House a small roller pump. Datum: the gear motor's axis and face (z = 0).

- Motor: 7 mm boss, two M3 holes 17 mm apart.
- Rotor: 29 mm disc from z = 3.5; its three rollers reach 13.4 mm from the axis. Its set screw is tightened from the side at z = 10.5.
- Tube: silicone, 3 mm bore, 5 mm outside, bent in a U at z = 11.8. Its legs run 12.5 mm either side of the axis to joiners 26 mm out, with collars 8 mm across and 4 mm long. The tube must not creep.
- Cover: a 5 mm plate at z = 16 that carries the rotor's outer bearing and comes off for tube changes.
- Post: a flat face 22 mm from the axis, opposite the tube's ends, with a 6 mm slot for M4 nuts centred at z = 8.

The motor stalls at 0.5 N m. A knock may bring 50 N down along the post. Two a year.

The track decides the pump: at 30 mm across it leaves 1.6 mm beside the rollers, so the tube's two 1 mm walls are squeezed shut. I mill the casing from acetal, which cuts cleanly.

The 3 mm floor takes two countersunk motor screws, whose heads stay below the rotor. A stall loads them with 0.5 / 0.017 = 29 N each.

Ways 4.8 mm wide squeeze the tube on its barbs, and a pocket holds each collar, so the tube can't creep. The pockets' 1.6 mm corners suit a 3 mm cutter.

Two dowel holes centre the cover's bearing, and three threaded inserts take its screws again and again. A 3.5 mm side hole lets the key reach the set screw.

Ears 5 mm thick carry M4 screws 54 mm apart. The knock, 55 mm out, pulls the upper one with about 45 N, or 5 MPa in the ear. These three cross holes are drilled in a jig.

The model, in build123d:

```python
"""Pump casing."""

from build123d import *

CLEAR_M3, CLEAR_M4 = 3.4, 4.5
EDGE = 0.3
PUMP_BACK = 22
PUMP_FRONT = 33
PUMP_SIDE = 20
PUMP_THICK = 16
PUMP_CORNER = 4
EAR_THICK, EAR_HEIGHT, EAR_HOLE = 5, 14, 27
TRACK_D = 30
PUMP_FLOOR = 3
TUBE_D = 5
TUBE_Z = 11.8
TUBE_END = 26
TUBE_WAY = 4.8
TUBE_R = (TRACK_D - TUBE_D) / 2
COLLAR_D, COLLAR_LENGTH, COLLAR_PLAY, POCKET_WIDTH, POCKET_CORNER = 8, 4, 0.2, 11.2, 1.6  # pocket and cover shut each joiner's collar in, and so anchor the tube
MOTOR_BOSS = 7
MOTOR_HOLES = 17
MOTOR_SINK = 6.8
KEY_HOLE = 3.5
DOWEL_SEAT = 2.95
DOWEL_DEPTH = 6
PIN_DRILL = 2.8
COVER_SCREWS, COVER_DOWELS = [(-16.5, -14.5), (-16.5, 14.5), (20, 5.5)], [(-17.5, 6.5), (20, -5.5)]
SET_SCREW_Z = 10.5
INSERT_HOLE = 4
INSERT_DEPTH = 8
ON = (Align.CENTER, Align.CENTER, Align.MIN)
CUT = Mode.SUBTRACT


def outline(points, plane=Plane.XZ):
    """A closed outline; on the XZ plane its points are (radius, height) for a revolve about Z."""
    with BuildSketch(plane) as drawn:
        with BuildLine():
            Polyline(*points, close=True)
        make_face()
    return drawn.sketch


def drill_point(diameter, depth):
    """A blind hole along -Z with the point of a 118 degree drill."""
    with BuildPart() as hole:
        revolve(outline([(0, 0), (diameter / 2, 0), (diameter / 2, -depth), (0, -depth - 0.3 * diameter)]), Axis.Z)
    return hole.part


def pump_outline():
    with BuildSketch() as shape:
        with Locations(((PUMP_FRONT - PUMP_BACK) / 2, 0)):
            Rectangle(PUMP_FRONT + PUMP_BACK, 2 * PUMP_SIDE)
        fillet([v for v in shape.vertices() if v.X > 0], PUMP_CORNER)
    return shape.sketch


def collar_pockets():
    with BuildSketch(Plane.XY.offset(TUBE_Z - (COLLAR_D + COLLAR_PLAY) / 2)) as pockets:
        with Locations(*[(TUBE_END + COLLAR_LENGTH / 2, s * TUBE_R) for s in (1, -1)]):
            RectangleRounded(COLLAR_LENGTH + COLLAR_PLAY, POCKET_WIDTH, POCKET_CORNER)
    return pockets.sketch


with BuildPart() as casing:
    extrude(pump_outline(), PUMP_THICK)
    with Locations((-PUMP_BACK, 0)):
        Box(EAR_THICK, 2 * (PUMP_SIDE + EAR_HEIGHT), PUMP_THICK, align=(Align.MIN, Align.CENTER, Align.MIN))
    fillet([e for e in casing.edges().filter_by(Axis.Z) if abs(e.center().X + PUMP_BACK - EAR_THICK) + abs(abs(e.center().Y) - PUMP_SIDE) < 0.01], 3)
    with Locations((0, 0, PUMP_FLOOR)):
        Cylinder(TRACK_D / 2, PUMP_THICK, align=ON, mode=CUT)
    with Locations(*[(0, s * TUBE_R, TUBE_Z - TUBE_D / 2) for s in (1, -1)]):
        Box(PUMP_FRONT, TUBE_WAY, PUMP_THICK, align=(Align.MIN, Align.CENTER, Align.MIN), mode=CUT)
    extrude(collar_pockets(), PUMP_THICK, mode=CUT)
    Hole(MOTOR_BOSS / 2)
    with Locations(*[(0, s * MOTOR_HOLES / 2, PUMP_FLOOR) for s in (1, -1)]):
        CounterSinkHole(CLEAR_M3 / 2, MOTOR_SINK / 2, PUMP_FLOOR, 90)
    with Locations(*[(x, y, PUMP_THICK) for x, y in COVER_SCREWS]):
        add(drill_point(INSERT_HOLE, INSERT_DEPTH), mode=CUT)
    with Locations(*[(x, y, PUMP_THICK) for x, y in COVER_DOWELS]):
        add(drill_point(PIN_DRILL, DOWEL_DEPTH + 1), mode=CUT)
        CounterSinkHole(DOWEL_SEAT / 2, DOWEL_SEAT / 2 + EDGE, DOWEL_DEPTH, 90)
    with Locations(Location((0, 0, SET_SCREW_Z), (0, 90, 0))):
        Cylinder(KEY_HOLE / 2, PUMP_FRONT, align=ON, mode=CUT)
    with Locations(*[Location((-PUMP_BACK, s * EAR_HOLE, PUMP_THICK / 2), (0, 90, 0)) for s in (1, -1)]):
        Cylinder(CLEAR_M4 / 2, EAR_THICK, align=ON, mode=CUT)

result = casing.part
```
